Design the start and stop button of a window cleaning robot. A wet thumb presses it from outside, and it works a small switch on a board inside.

- Datum: the shell's flat top. The shell is 2.2 mm thick there, with a round hole of 23 mm.
- The switch stands on the hole's axis. Its top is 5.4 mm below the datum; it clicks after 0.25 mm at 3.5 N.
- A foam dot, 3 mm across, goes between button and switch to take up tolerance. It is 2 mm thick when free and should be squeezed to 1.5 mm.
- The button goes in from inside the shell and must not fall out or rattle.
- It must not jam when pressed off-centre.
- The board's top lies 10.4 mm below the datum.

The switch's own spring returns the button, so all it needs is a guide, a stop and a stem. One round polycarbonate moulding does this.

The cap is 22.5 mm across and its straight side 2.1 mm high. That is 22.6 mm from corner to corner, so it can't wedge in the hole when tilted. It stands 0.4 mm proud, so a thumb finds it, and its edge is bevelled. Below the shell it widens to a flange of 25.7 mm, 1.2 mm thick. That bears on the shell's underside as the upper stop and keeps the button captive without any clip.

A stem in the middle ends 3.9 mm below the datum. The switch's top is at 5.4 mm, so the foam is squeezed to the 1.5 mm asked for and holds the flange up against the shell.

The underside is hollowed out round the stem. This leaves a top of 1.8 mm and a skirt of about 1.5 mm, which cool quickly. The gate goes on the hidden flange.

CAD program (build123d, mm):

```python
"""Button."""

from build123d import *

WALL = 2.2
TOP_Z = 84
BUTTON_D = 22.5
TACT_H = 5
CUSHION_SET = 1.5
PCB_T, TOP_BOARD_Z = 1.6, 72


def outline(points, r=0.0):
    turning = sum(a[0] * b[1] - b[0] * a[1] for a, b in zip(points, [*points[1:], points[0]]))
    with BuildSketch() as s:
        Polygon(*(points if turning > 0 else points[::-1]), align=None)
        if r:
            fillet(s.vertices(), r)
    return s.sketch


def lathe(points, places=((0, 0),), mode=Mode.ADD):
    """A profile of (radius, z), revolved about upright axes."""
    solid = Solid.revolve(Plane.XZ * outline(points).face(), 360, Axis.Z)
    add([Pos(*p) * solid for p in places], mode=mode)


r, stem = BUTTON_D / 2, TOP_BOARD_Z + PCB_T + TACT_H + CUSHION_SET - TOP_Z
with BuildPart() as button:
    lathe([(0, 0.4), (r - 0.5, 0.4), (r, -0.1), (r, -WALL), (r + 1.6, -WALL), (r + 1.6, -WALL - 1.2), (r - 1.4, -WALL - 1.2), (r - 1.6, -1.4), (1.6, -1.4), (1.5, stem), (0, stem)])

result = button.part
```
